Middle bone of a throwing robot's finger. Datum: the axis of its inner joint, z to the fingertip, y to the finger's back.

- Inner link: a tongue 6.1 wide, bushed for a 3 mm pin. The joint goes from 30° bent to straight, where the tongue's flat end, at z 3.3, must stop it; the flat reaches back to y 5.1.
- End link: a slot 6.3 wide and 6 deep, on an M3 screw at z 20.9. It too must stop straight.
- Spring: leaves, 6.8 behind the inner link's centreline, reach 39 past the axis. This link bends them as the finger straightens, starting 0.5 in.
- Cord: 1 mm, its eye round a 2 mm pin; pulls 470 N along y −3.9.
- Snap-back: the tongue hits a plunger, 6.15 across and 5.8 long with a 1.3 head, which squeezes a 5 × 5 polyurethane plug by 1.4.

The ball puts 98 N square on the end link, 12 past its joint, which is then clamped 30° bent. Four a year.

Milled from 7075, the link is a 12.5 mm rod with a fork at one end and a tongue at the other.

In the fork a lip stands at z 3.3, behind y 3.9, and stops the finger straight. The ball's 2.9 Nm puts about 650 N on it, or 90 MPa. In front of the lip the slot is sunk to z 6, which gives the plunger's head its 1.4 of travel. Beyond its floor a 6.2 bore guides the plunger and a 6.0 bore holds the plug. Squeezed 30 per cent, the plug swells to 5.98 and just fills it.

The tongue is 6.25 wide and has its own stop face. From it a horn with a nose of 2.5 mm radius reaches 20.7 back through the end link's slot to the leaves.

The cord enters by a rounded mouth, so that it does not chafe. Its pin crosses the tongue at z 19, where the end link's cheeks cover it; 470 N gives about 95 MPa in the holes.

The model, in CadQuery:

```python
"""Middle link."""

from math import cos, radians, sin, tan
import cadquery as cq

RIGHT = (1, 0, 0)
UP = (0, 0, 1)
BASE = (True, True, False)
CORNER = 1.6  # inside corners left by a 3 mm cutter
MIDDLE = 20.9
BEND = 30
FINGER_R = 6.25
FORK_R = 5.5
SLOT = 6.3
TONGUE = 6.25
SLOT_DEPTH = 6
DIP_TONGUE_R = 5.7
DIP_SHOULDER = 5.9
STOP_FACE = (1, 2.5)
PIP_STOP = 3.3
PIP_LIP = (3.9, 5.45)
PLUNGER_Y = 0.7
PLUNGER_BORE = 6.2
PLUNGER_L = 4.5
PLUNGER_HEAD = 1.3
PAD_T = 5
PAD_PRELOAD = 0.1
PAD_ROOM = 6
PLUNGER_GUIDE = 5
PAD_FLOOR = PIP_STOP + PLUNGER_HEAD + PLUNGER_L + PAD_T - PAD_PRELOAD
PIVOT_D = 3
PIVOT_CLEAR = 3.2
LEAF_Y = 6.8
HORN_R = 2.5
HORN_Z = MIDDLE + 1
LEAF_PRELOAD = 0.5
HORN_Y = (LEAF_Y + LEAF_PRELOAD - HORN_R + HORN_Z * sin(radians(BEND))) / cos(radians(BEND))
WIRE_Y, WIRE_WAY, WIRE_FLARE, EYE_Z, EYE_BORE, EYE_FLOOR, EYE_CONE, EYE_MOUTH = -3.9, 1.5, 1, 19, 3.5, 15.3, 140, -5.2
CORD_PIN = (2, 6)


def span(plane, u0, u1, v0, v1):
    """A rectangle between its edges, on the workplane."""
    return plane.moveTo((u0 + u1) / 2, (v0 + v1) / 2).rect(abs(u1 - u0), abs(v1 - v0))


def hole(body, point, way, d, depth):
    return body.cut(cq.Workplane(cq.Plane(point, normal=way)).circle(d / 2).extrude(depth))


def forked(body, slot_depth):
    """Rounds the open rod's near end about the joint at the origin, and slots it."""
    end = (
        span(cq.Workplane("YZ"), -2 * FINGER_R, 2 * FINGER_R, -2 * FINGER_R, 0)
        .extrude(2 * FINGER_R, both=True)
        .cut(cq.Workplane("YZ").circle(FORK_R).extrude(3 * FINGER_R, both=True))
    )
    slot = cq.Workplane(origin=(0, 0, -FINGER_R)).box(SLOT, 3 * FINGER_R, FINGER_R + slot_depth, centered=BASE)
    return body.cut(end).cut(slot)


def flats(body, z, width):
    """Leaves a tongue of this width beyond z."""
    return body.cut(
        cq.Workplane(origin=(0, 0, z))
        .pushPoints([(s * (width / 2 + 3), 0) for s in (1, -1)])
        .box(6, 3 * FINGER_R, 4 * FINGER_R, centered=BASE)
    )


link = cq.Workplane("XY", origin=(0, 0, -FINGER_R)).circle(FINGER_R).extrude(MIDDLE + 3 * FINGER_R)
link = forked(link, PIP_STOP)

# The slot's floor is sunk for the plunger; the lip that is left is the straight stop
sink = (
    span(cq.Workplane(origin=(0, 0, PIP_STOP)), -SLOT / 2, SLOT / 2, -2 * FINGER_R, PIP_LIP[0])
    .extrude(SLOT_DEPTH - PIP_STOP)
    .edges("|Z")
    .fillet(CORNER)
)
behind_lip = span(
    cq.Workplane(origin=(0, 0, PIP_STOP)), -SLOT, SLOT, PIP_LIP[1], 2 * FINGER_R
).extrude(SLOT_DEPTH - PIP_STOP)
link = link.cut(sink).cut(behind_lip)

link = flats(link, MIDDLE - DIP_SHOULDER, TONGUE)
joint = (0, 0, MIDDLE)
tongue = cq.Workplane("YZ", origin=joint).circle(DIP_TONGUE_R).extrude(2 * FINGER_R, both=True)
stop = (
    cq.Workplane("YZ", origin=joint)
    .polyline([(0, 0), (7, 0), (7, 2), (STOP_FACE[1], SLOT_DEPTH), (STOP_FACE[0], SLOT_DEPTH), (-1, DIP_TONGUE_R - 0.3)])
    .close()
    .extrude(2 * FINGER_R, both=True)
)
beyond = span(cq.Workplane("YZ", origin=joint), -7, 7, 0, 15).extrude(FINGER_R, both=True).cut(tongue).cut(stop)
mouth = span(cq.Workplane("YZ", origin=joint), -7, EYE_MOUTH, 0, 15).extrude(FINGER_R, both=True)
link = link.cut(beyond).cut(mouth)

# The horn bends the leaves as the finger straightens
horn = (
    cq.Workplane("YZ")
    .moveTo(0, HORN_Z - HORN_R)
    .lineTo(HORN_Y, HORN_Z - HORN_R)
    .threePointArc((HORN_Y + HORN_R, HORN_Z), (HORN_Y, HORN_Z + HORN_R))
    .lineTo(0, HORN_Z + HORN_R)
    .close()
    .extrude(TONGUE / 2, both=True)
)
link = link.union(horn)

link = hole(link, (-FINGER_R, 0, 0), RIGHT, PIVOT_D, 2 * FINGER_R)
link = hole(link, (-FINGER_R, 0, MIDDLE), RIGHT, PIVOT_CLEAR, 2 * FINGER_R)

# The wire's eye lies round a cross pin in the tongue, under the end link's cheeks; the wire leaves by a bell mouth
link = hole(link, (0, WIRE_Y, SLOT_DEPTH), UP, WIRE_WAY, MIDDLE)
link = link.edges(cq.selectors.NearestToPointSelector((0, WIRE_Y, SLOT_DEPTH))).fillet(WIRE_FLARE)
eye = (
    cq.Workplane("XZ", origin=(0, WIRE_Y, EYE_FLOOR))
    .polyline([
        (0, -EYE_BORE / 2 / tan(radians(EYE_CONE / 2))),
        (EYE_BORE / 2, 0),
        (EYE_BORE / 2, MIDDLE),
        (0, MIDDLE),
    ])
    .close()
    .revolve(360, (0, 0, 0), (0, 1, 0))
)
link = link.cut(eye)
link = hole(link, (-FINGER_R, WIRE_Y, EYE_Z), RIGHT, CORD_PIN[0], 2 * FINGER_R)

# The plunger's guide, and the buffer's room behind it
link = hole(link, (0, PLUNGER_Y, SLOT_DEPTH), UP, PLUNGER_BORE, PLUNGER_GUIDE)
link = hole(link, (0, PLUNGER_Y, SLOT_DEPTH), UP, PAD_ROOM, PAD_FLOOR - SLOT_DEPTH)

result = link
```
